Should a robot's vertical shaft run too far down, this part stops it: it sits near the top of the hollow Ø16 shaft and lands, through a Ø30 urethane washer pressed on the shaft below it, on the end of a screw nut. The shaft has a flat notch for securing it, 1 mm deep and 5 mm long, centred 21 mm below the shaft's top and 6 mm above the washer's upper face. The drive pushes with 440 N and the load weighs 56 N, so about 500 N must be held without creep, and hits at speed will be tested on the whole robot; the part travels inside a cover with Ø60 free around the shaft, must come off for service without marking the shaft's running surface, and is needed 500 times a year.

A collar held by set screws alone would bruise the shaft where the nut has to pass in service. So this one clamps, and its set screw touches only the notch.

It is turned from C45 bar, Ø32 with a 16 mm bore, then drilled across, slit on one side and blackened. Ø32 backs the whole 30 mm washer. The height of 12 mm puts the set screw at 6 mm, in the middle of the notch, and leaves 2.25 mm above and below the clamp screw's 7.5 mm counterbore.

The slit is 2 mm wide. An M4 screw crosses it 12 mm from the axis, with about 1.2 mm of metal between its counterbore and the bore. At 3 kN of screw force and a friction of 0.12, two halves that press with only that force hold 2 × 0.12 × 3,000 = 720 N, above the 500 N asked.

If the clamp ever slips, the M4 set screw meets the end of the notch.

The model, in build123d:

```python
"""Stop collar."""

import functools
import math
from build123d import *

CLEARANCE = {3: 3.4, 4: 4.5, 5: 5.5, 10: 11}  # ISO 273 medium
LEAD_IN = 0.5
SHAFT = 16
FLANGE_HUB = 32
FLANGE_HUB_TOP = 30
CLAMP_SLIT = 2
CLAMP_OFFSET = 12
CLAMP_SEAT = 4
CLAMP_COUNTERBORE = 7.5
COLLAR_HEIGHT = 12


def half_section(points, radii=()):
    """The sketch for a revolve about z, through (diameter, height); radii: (index, radius) of the corners that are rounded."""
    corners = [(d / 2, z) for d, z in points]
    with BuildSketch(Plane.XZ) as section:
        with BuildLine():
            Polyline(*corners, close=True)
        make_face()
        for index, radius in radii:
            fillet(section.vertices().sort_by_distance((*corners[index], 0))[0], radius)
    return section.sketch


def turned_section(points, breaks=(), size=LEAD_IN):
    """The same for a turned piece; breaks: the indices of the corners that are chamfered."""
    out = []
    for k, (d, z) in enumerate(points):
        if k not in breaks:
            out.append((d, z))
            continue
        for other_d, other_z in (points[k - 1], points[(k + 1) % len(points)]):
            part = size / math.hypot((other_d - d) / 2, other_z - z)
            out.append((d + (other_d - d) * part, z + (other_z - z) * part))
    return half_section(out)


@functools.cache
def hole_shape(*points):
    with BuildPart() as hole:
        revolve(half_section([(0, points[0][1]), *points, *([(0, points[-1][1])] if points[-1][0] else [])]), Axis.Z)
    return hole.part


def sink(places, *points):
    with Locations(*places):
        add(hole_shape(*points), mode=Mode.SUBTRACT)


def through(places, diameter, depth):
    sink(places, (diameter, 0), (diameter, -depth))


def clamp_screw_place(z):
    return Pos(CLAMP_OFFSET, -CLAMP_SEAT, z) * Rot(90, 0, 0)


def set_screw_place(z):
    return Pos(0, -FLANGE_HUB / 2, z) * Rot(90, 0, 0)


def clamp(z, low):
    """The slit of a hub from that height up, the holes of the screw across it, and that of the set screw, which enters a notch in the shaft."""
    with Locations((0, 0, low)):
        Box(FLANGE_HUB, CLAMP_SLIT, FLANGE_HUB_TOP, align=(Align.MIN, Align.CENTER, Align.MIN), mode=Mode.SUBTRACT)
    sink([clamp_screw_place(z)], (CLAMP_COUNTERBORE, SHAFT), (CLAMP_COUNTERBORE, 0), (CLEARANCE[4], 0), (CLEARANCE[4], -CLAMP_SEAT), (4, -CLAMP_SEAT), (4, -SHAFT - CLAMP_SEAT))
    through([set_screw_place(z)], 4, FLANGE_HUB / 2)


with BuildPart() as collar:
    revolve(turned_section([(FLANGE_HUB, 0), (FLANGE_HUB, COLLAR_HEIGHT), (SHAFT, COLLAR_HEIGHT), (SHAFT, 0)], range(4)), Axis.Z)
    clamp(COLLAR_HEIGHT / 2, 0)

result = collar.part
```
